A battery drawer pushes its pack onto a fixed plug as it shuts. This part holds that plug on the cart. We build 60 a year.

Datum: the steel floor, and the vertical face that the plug's back stands against. The floor is 2 mm sheet, and this part's foot is welded to it. The plug's middle is 68 mm above the floor. Its case is 48 mm wide and 24 high, with two M4 threads in its back, 34 mm apart and level with its middle. Slides run past on both sides, with 88 mm between them. The drawer's underside is 22 mm above the floor, and its end stops 21.5 mm short of the datum face.

Shutting or pulling the drawer loads the plug with up to 150 N, along the slides. Plug and socket must be lined up once, at assembly.

The plug needs an upright face and a foot, so I fold an angle from 3 mm S235. At the bend the load gives 150 x 68 = 10.2 N m. With a width of 60 mm the section modulus is 60 x 3² / 6 = 90 mm³, so the stress is 113 MPa and the upright bends by about half a millimetre at the plug.

The 2 mm floor bends too. Half of the moment goes into it before the foot and half behind. Over the foot's width alone that is 5100 / (60 x 2² / 6) = 128 MPa, under the 140 at which soft sheet steel may yield, and the sheet beside the foot helps. I take the floor as a disc of 124 mm radius held at its rim, with the foot as a stiff middle of 25 mm radius. It then tilts by 0.6 to 0.8 x 10 200 / (210 000 x 2³), or 0.004 to 0.005 rad. At 68 mm up that adds about 0.3 mm, so the plug gives way by 0.8 to 0.9 mm in all.

Sixty millimetres covers the plug's 48 and leaves 14 to the slide on each side. The upright is 85 mm high, so it backs the whole case. The foot runs toward the drawer, 33 mm with the upright, and passes under it with 19 mm to spare.

The two plug holes are 5.5 mm for M4 screws. That gives 0.75 mm of adjustment every way, so the plug can be set to the pack's socket and then tightened. Both holes are laser cut in the flat.

The model, in FreeCAD:

```python
"""Socket bracket. Its wide holes let the plug be set to the pack's socket.
The part stands on the floor at z = 0; the plug's back stands against the face at y = 44, and the drawer lies toward -y.
FLOOR_Z and PLUG_Z are heights above the ground that the cart runs on."""

import math
import FreeCAD as App
import Part
from FreeCAD import Vector

FRAME_TOP = 195
FLOOR_T = 2
FLOOR_Z = FRAME_TOP + FLOOR_T
SOCKET_Y, SOCKET_W, SOCKET_H, SOCKET_FOOT, SOCKET_T = 44, 60, 85, 30, 3
PLUG_Z = 265
PLUG_SCREWS = 34
CLEARANCE = {3: 3.4, 4: 4.5, 5: 5.5, 6: 6.6}


def folded(x, y0, y1, height, t):
    """Section of sheet t thick, bent up from z = 0 at an inside radius of t."""
    yc, zc = y1 - 2 * t, 2 * t

    def on_bend(r, angle):
        a = math.radians(angle)
        return Vector(x, yc + r * math.cos(a), zc + r * math.sin(a))

    foot_bottom, foot_top = Vector(x, y0, 0), Vector(x, y0, t)
    back_top, front_top = Vector(x, y1, height), Vector(x, y1 - t, height)
    outer = [on_bend(2 * t, a) for a in (-90, -45, 0)]
    inner = [on_bend(t, a) for a in (0, -45, -90)]
    curves = [
        Part.LineSegment(foot_bottom, outer[0]),
        Part.Arc(*outer),
        Part.LineSegment(outer[2], back_top),
        Part.LineSegment(back_top, front_top),
        Part.LineSegment(front_top, inner[0]),
        Part.Arc(*inner),
        Part.LineSegment(inner[2], foot_top),
        Part.LineSegment(foot_top, foot_bottom),
    ]
    return Part.Face(Part.Wire([c.toShape() for c in curves]))


end = SOCKET_Y + SOCKET_T
p = folded(-SOCKET_W / 2, SOCKET_Y - SOCKET_FOOT, end, SOCKET_H, SOCKET_T).extrude(Vector(SOCKET_W, 0, 0))
for s in (1, -1):
    p = p.cut(Part.makeCylinder((CLEARANCE[4] + 1) / 2, SOCKET_T + 2,
                                Vector(s * PLUG_SCREWS / 2, SOCKET_Y - 1, PLUG_Z - FLOOR_Z), Vector(0, 1, 0)))

result = p
Part.show(result)
```
